- Handle for the end of a bar bender's pull lever, which is a plated steel tube 25 mm in outside diameter.
- With the lever shortened, only 93 mm of that tube sticks out of the next one.
- One bare or gloved hand pulls across the tube with up to 500 N, often greasy, many times a day.
- It must not creep off or turn, and the tube's sawn end must not be felt.
- Pushed on at final assembly, after all painting.
- Quantity: 2,000 a year.

A soft sleeve that holds by its own stretch needs no glue or screw. The grip is injection moulded in TPE with a 23.5 mm bore, so the 25 mm tube stretches it by about 6%. The mouth flares to 25.9 mm so that the tube finds its way in.

The bore is 92 mm deep, just inside the 93 mm available, and a 3 mm closed end covers the sawn edge. Overall length is 95 mm, enough for one hand.

The outside swells to 34 mm across under the palm. A 32 mm bead at the closed end, with a slight waist before it, keeps the hand from sliding off. Fourteen shallow flutes, up to 0.7 mm deep, help a greasy hand and run out at both ends. The wall is about 5 mm at the belly and thins to under 3 mm at the mouth.

CAD program (CadQuery, mm):

```python
"""Grip. A fluted barrel with a bead at its closed end; the bore stretches over the extension."""

import cadquery as cq

GRIP_L, GRIP_MOUTH_R = 95, 14.5
GRIP_BEAD, GRIP_BELLY = [(12, 0), (15.5, 4), (16, 10), (15, 15)], (17, 52)  # radius, distance from the closed end
GRIP_END, GRIP_BORE, GRIP_LEAD = 3, 23.5, 1.2  # the bore as moulded
FLUTES, FLUTE_R, FLUTE_PATH = 14, 2, [(17.2, 15), (18.3, 52), (16.7, GRIP_L)]  # the flutes follow the belly, and run out at both ends

path = cq.Workplane("XZ").moveTo(*FLUTE_PATH[0]).threePointArc(*FLUTE_PATH[1:])
flute = (
    cq.Workplane(cq.Plane(path.val().startPoint(), (0, 1, 0), path.val().tangentAt(0)))
    .circle(FLUTE_R)
    .sweep(path)
)

grip = (
    cq.Workplane("XZ")
    .moveTo(*GRIP_BEAD[0])
    .spline(GRIP_BEAD[1:], includeCurrent=True)
    .threePointArc(GRIP_BELLY, (GRIP_MOUTH_R, GRIP_L))
    .lineTo(0, GRIP_L)
    .lineTo(0, 0)
    .close()
    .revolve(360, (0, 0, 0), (0, 1, 0))
)
for i in range(FLUTES):
    grip = grip.cut(flute.rotate((0, 0, 0), (0, 0, 1), i * 360 / FLUTES))

result = (
    grip.faces(">Z")
    .workplane(origin=(0, 0, GRIP_L))
    .cskHole(GRIP_BORE, GRIP_BORE + 2 * GRIP_LEAD, 90, depth=GRIP_L - GRIP_END)
)
```
